It closes a toy's gear unit and fixes it to a wall with 4 mm holes on a 7 mm lattice through the output axis, in rows y = 0 to 28; 60,000 a year. The datum is the output axis on the wall face, z inward. The housing has a 41 × 45 mm outline centred on (7.5, 9.5), corners of 5 mm, a 1.6 mm wall and its rim at z 1.6; ST2.2 screws come through it at (22, -7) and (-6, 24), from bosses ending at z 9.6. A 6.6 mm output journal ends in a shoulder at z 3.4. Gears on 2 × 14 mm steel pins at (13, 11) and (13, 0) start at z 3.4 and 6.4; pins start at z 1.2. The 20.1 mm motor, with flats 15.1 mm apart across y, faces z 11.4 at (13, 22). Stall gives 86 N mm and 8 N on a gear. Children fit it by hand; pitch errors reach ±0.14 mm over 35 mm.

One ABS moulding does the locating, so the bench sets nothing. The plate is 1.6 mm thick, with a 1 mm lip that enters the housing with 0.1 mm of play.

Five slotted pegs stand on the outer face at (-7, 0), (-7, 14), (0, 21), (21, 21) and (21, 0). Their 3.85 mm shanks leave 0.15 mm for pitch errors, and pads of 4.1 mm grip. Sharing the 86 N mm of a stall, the farthest peg takes about 1.3 N.

The pin holes are 1.97 mm for a press fit, in bosses that stop 0.2 mm short of each gear. The journal runs in a 6.8 mm bore. Two posts carry the motor's front, and four more round the can centre it; tapered tips lead it in.

Screw bosses rise to z 9.6, with 1.85 mm pilots 7.2 mm deep. Pegs form in one mould half and bosses in the other, so no side core is needed, provided the pads' undercuts of about 0.12 mm spring out of the mould. The cheeks can bend in only once their slots are empty, so the blades that form the slots must sit on a plate of their own and draw back 3 mm before that mould half leaves the pegs.

The model, in build123d:

```python
"""Motor cover. It pegs into the side wall and carries the gear pins; the motor stands on two posts, between four more."""

import math
from functools import cache
from build123d import *

PITCH = 7
PEG, PEG_LENGTH = 3.85, 3  # the shank only locates; its play takes up the errors of pitch between two mouldings
PEG_SLOT, PEG_SLOT_ROOT, PEG_GRIP, PAD_WIDTH, PAD_FROM, PAD_TO = 1, 0.1, 4.1, 1.4, 2, 2.4
LEAD_IN = 0.3
DRAFT = 1
FLOAT = 0.2  # end play at each face
WALL = 1.6
LIP = 1
LIP_HEIGHT = 1
LIP_PLAY = 0.1
PILOT = 1.85
PILOT_DEPTH = 7.2
BOSS = 4.6
MODULE = 0.5
PINION_TEETH, CLUSTER_TEETH, OUTPUT_TEETH = 10, 34, 42  # 48.6 to 1
STAGE = MODULE * (PINION_TEETH + CLUSTER_TEETH) / 2
LAST_STAGE = MODULE * (PINION_TEETH + OUTPUT_TEETH) / 2
SECOND_AT, FIRST_AT, MOTOR_AT = [(LAST_STAGE, k * STAGE) for k in range(3)]
FIRST_Z = 3.4
SECOND_Z = 6.4
PIN = 2
PIN_Z = 1.2
PIN_BOSS = 3.9
JOURNAL = 6.6
UNIT_SIZE, UNIT_CENTRE, UNIT_CORNER = (41, 45), (7.5, 9.5), 5
BOSS_SPLIT = 9.6
UNIT_SCREWS = [(22, -7), (-6, 24)]
UNIT_PEGS = [(i * PITCH, j * PITCH) for i, j in ((-1, 0), (-1, 2), (0, 3), (3, 3), (3, 0))]
CAN = 20.1
MOTOR_Z = 11.4
CAN_POST, CAN_POST_ANGLES, CAN_POST_LAP = 3.4, (30, 150, 210, 330), 1.5  # they centre the front of the motor
LOW = (Align.CENTER, Align.CENTER, Align.MIN)


def cos(angle):
    return math.cos(math.radians(angle))


def sin(angle):
    return math.sin(math.radians(angle))


@cache
def peg():
    """Along z; its cheeks spring along y."""
    radius, crest = PEG / 2, PEG_GRIP / 2
    with BuildPart() as pads:
        with BuildSketch(Plane.XZ):
            Polygon((0, PAD_FROM - 0.6), (crest - 0.15, PAD_FROM - 0.6), (crest, PAD_FROM), (crest, PAD_TO), (crest - 0.15, PAD_TO + 0.3), (0, PAD_TO + 0.3), align=None)
        revolve(axis=Axis.Z)
        Box(PAD_WIDTH, 2 * PEG_GRIP, PEG_LENGTH, align=LOW, mode=Mode.INTERSECT)
    with BuildPart() as part:
        with Locations((0, 0, -0.3)):
            Cylinder(radius, PEG_LENGTH + 0.3, align=LOW)
        chamfer(part.edges().sort_by(Axis.Z)[-1], LEAD_IN)
        add(pads)
        with Locations((0, 0, PEG_SLOT_ROOT)):
            Box(2 * PEG, PEG_SLOT, PEG_LENGTH, align=LOW, mode=Mode.SUBTRACT)
    return part.part


def add_pegs(pegs, slot=(1, 0, 0)):
    """pegs: (root, direction). The slot of a peg on a face runs along slot; on an edge it runs along z, the way the mould opens."""
    add([Plane(root, x_dir=slot if Vector(way).Z else (0, 0, 1), z_dir=way).location * peg() for root, way in pegs])


def add_post(places, diameter, z0, z1, taper=DRAFT, mode=Mode.ADD):
    """Round bosses or holes from z0 to z1, narrowing toward z1."""
    height = abs(z1 - z0)
    with Locations(*[Plane((x, y, z0), (1, 0, 0), (0, 0, z1 - z0)) for x, y in places]):
        if taper:
            Cone(diameter / 2, diameter / 2 - height * math.tan(math.radians(taper)), height, align=LOW, mode=mode)
        else:
            Cylinder(diameter / 2, height, align=LOW, mode=mode)


def cut_holes(places, diameter, z0, z1):
    with Locations(*[(x, y, (z0 + z1) / 2) for x, y in places]):
        Cylinder(diameter / 2, abs(z1 - z0), mode=Mode.SUBTRACT)


def cut_pilots(places, mouth, way, depth=PILOT_DEPTH):
    """Drafted blind holes for tapping screws."""
    add_post(places, PILOT, mouth, mouth + way * depth, mode=Mode.SUBTRACT)


def unit_outline(inset):
    with BuildSketch() as outline:
        with Locations(UNIT_CENTRE):
            RectangleRounded(UNIT_SIZE[0] - 2 * inset, UNIT_SIZE[1] - 2 * inset, UNIT_CORNER - inset)
    return outline.sketch


narrowed = lambda z: CAN_POST - 2 * (z - WALL) * math.tan(math.radians(DRAFT))
reach, lap = (CAN + narrowed(MOTOR_Z)) / 2 + 0.01, MOTOR_Z + CAN_POST_LAP
round_can = [(MOTOR_AT[0] + reach * cos(a), MOTOR_AT[1] + reach * sin(a)) for a in CAN_POST_ANGLES]
with BuildPart() as part:
    extrude(unit_outline(0), WALL)
    extrude(unit_outline(WALL + LIP_PLAY), WALL + LIP_HEIGHT)
    extrude(Pos(0, 0, WALL) * unit_outline(WALL + LIP_PLAY + LIP), LIP_HEIGHT, mode=Mode.SUBTRACT)
    add_pegs([((x, y, 0), (0, 0, -1)) for x, y in UNIT_PEGS])
    add_post([(0, 0)], JOURNAL + 2 * WALL, WALL, FIRST_Z - FLOAT)
    cut_holes([(0, 0)], JOURNAL + 0.2, 0, FIRST_Z)
    for place, z in ((FIRST_AT, FIRST_Z), (SECOND_AT, SECOND_Z)):
        add_post([place], PIN_BOSS, WALL, z - FLOAT)
        cut_holes([place], PIN - 0.03, PIN_Z, z)
    add_post([(MOTOR_AT[0] + x, MOTOR_AT[1] + 1) for x in (-6, 6)], 3, WALL, MOTOR_Z)
    add_post(round_can, CAN_POST, WALL, lap)
    add_post(round_can, narrowed(lap), lap, lap + 1.2, taper=25)
    add_post(UNIT_SCREWS, BOSS, WALL, BOSS_SPLIT)
    cut_pilots(UNIT_SCREWS, BOSS_SPLIT, -1)

result = part.part
```
